A gripper's wrist gearmotor must be held inside a dry tube of 38.1 mm bore, in line with the shaft it drives.
- Datum: the motor's front face. The motor is 32 mm across and 100 long, with a 16.5 mm pilot and four M3 threads at 13 mm radius.
- Ahead of it a coupling, 15.9 mm across, turns between 2 and 21.5 mm. An 8 × 19 × 6 bearing sits from 24 to 30 mm. A slip ring mounts at 30 mm on two M3 screws at 14 mm radius.
- Behind, an end cap has a 32.4 mm spigot that ends at 113.5 mm, a shoulder at 123.5, and two opposed 3 mm cross pins at 118.5 that reach 18 mm from the axis. Leave 1.5 mm at the shoulder for a wave washer.
- A 0.5 mm flat cable passes from behind the motor to the slip ring.
- Reaction torque: 6.5 Nm at peak.
- Needed: 12 a year.

Motor pilot and bearing must be in line, so one piece carries both. It is turned from 6061 bar and left bare, since it stays dry.

The outside is 37.8 mm, so the tube centres it with 0.15 mm a side. A 32.5 mm bore takes the motor and the cap's spigot. The nose is 30 mm thick, with a 16.5 mm bore for pilot and coupling and a bearing seat at its front. Long M3 screws reach the motor through it.

The tail has two open slots, 3.1 mm wide and 7 deep. They slide over the cap's pins, so the drive can be wired and tried before the tube goes on. At 6.5 Nm each pin presses with about 190 N on 3 × 1.75 mm, 36 MPa.

One flat along the whole length leaves 1.25 mm under the tube for the cable, which comes out through an 8 mm hole behind the motor.

CAD program (FreeCAD, mm):

```python
"""Wrist sleeve. Its open slots slide over the pins in the cap, so the drive can be wired and tried before the tube goes on.
Z points ahead, from the nose's front face; the motor's front face is at z = -30."""

import FreeCAD as App
import Part
from FreeCAD import Vector
from math import cos, radians, sin, tan

SIDES = (-1, 1)
PITCH = {2.5: 0.45, 3: 0.5, 4: 0.7, 5: 0.8, 6: 1, 8: 1.25}
CLEAR = {2.5: 2.9, 3: 3.4, 4: 4.5, 5: 5.5, 6: 6.6, 8: 9}
FLANGE_D = 56
SLEEVE_NOSE_BORE = 16.5
CARRIER_D = 36
SLEEVE_L = 152
SLEEVE_NOSE = 30
SLEEVE_BORE = 32.5
DOG_SLOT = (3.1, 7)
MOTOR_L = 100
MOTOR_SCREW_R = 13
STEM_BEARING = (8, 19, 6)
SLIP_EAR_R = 14
WRIST_SLEEVE_D = 37.8
SLEEVE_FLAT = 17.8
CHAMFER = 0.3


def polar(r, angle):
    return r * cos(radians(angle)), r * sin(radians(angle))


def turned(points):
    """A round piece about Z, from its half section (radius, z)."""
    corners = [Vector(r, 0, z) for r, z in points]
    face = Part.Face(Part.makePolygon(corners + corners[:1]))
    return face.revolve(Vector(0, 0, 0), Vector(0, 0, 1), 360)


def tapped(thread, depth):
    """A tapped hole with its core drill's point, running down -Z from the origin."""
    r, core = thread / 2, (thread - PITCH[thread]) / 2
    drill_depth = depth + 3 * PITCH[thread]
    return turned([(0, 0), (r, 0), (r, -depth), (core, -depth), (core, -drill_depth),
                   (0, -drill_depth - core / tan(radians(59)))])


MOTOR_SCREWS = [polar(MOTOR_SCREW_R, 45 + 90 * k) for k in range(4)]
OUTER_R = WRIST_SLEEVE_D / 2
SEAT_R = STEM_BEARING[1] / 2 - 0.005  # 698 seat, 19 M7
WRIST_SLEEVE = [(SLEEVE_BORE / 2, -SLEEVE_L),
                (OUTER_R - CHAMFER, -SLEEVE_L), (OUTER_R, -SLEEVE_L + CHAMFER),
                (OUTER_R, -CHAMFER), (OUTER_R - CHAMFER, 0),
                (SEAT_R + CHAMFER, 0), (SEAT_R, -CHAMFER),
                (SEAT_R, -STEM_BEARING[2]), (SLEEVE_NOSE_BORE / 2, -STEM_BEARING[2]),
                (SLEEVE_NOSE_BORE / 2, -SLEEVE_NOSE), (SLEEVE_BORE / 2, -SLEEVE_NOSE)]
SLEEVE_WAY = -SLEEVE_NOSE - MOTOR_L - 7

sleeve = turned(WRIST_SLEEVE)
sleeve = sleeve.cut(Part.makeBox(FLANGE_D, FLANGE_D, SLEEVE_L, Vector(SLEEVE_FLAT, -FLANGE_D / 2, -SLEEVE_L)))
sleeve = sleeve.cut(Part.makeBox(DOG_SLOT[0], 2 * CARRIER_D, 2 * DOG_SLOT[1],
                                 Vector(-DOG_SLOT[0] / 2, -CARRIER_D, -SLEEVE_L - DOG_SLOT[1])))

for x, y in MOTOR_SCREWS:
    sleeve = sleeve.cut(Part.makeCylinder(CLEAR[3] / 2, SLEEVE_NOSE, Vector(x, y, -SLEEVE_NOSE)))
for s in SIDES:
    sleeve = sleeve.cut(tapped(3, 7.5).translated(Vector(0, s * SLIP_EAR_R, 0)))
sleeve = sleeve.cut(Part.makeCylinder(8 / 2, 3, Vector(SLEEVE_FLAT, 0, SLEEVE_WAY), Vector(-1, 0, 0)))

result = sleeve.removeSplitter()
Part.show(result)
```
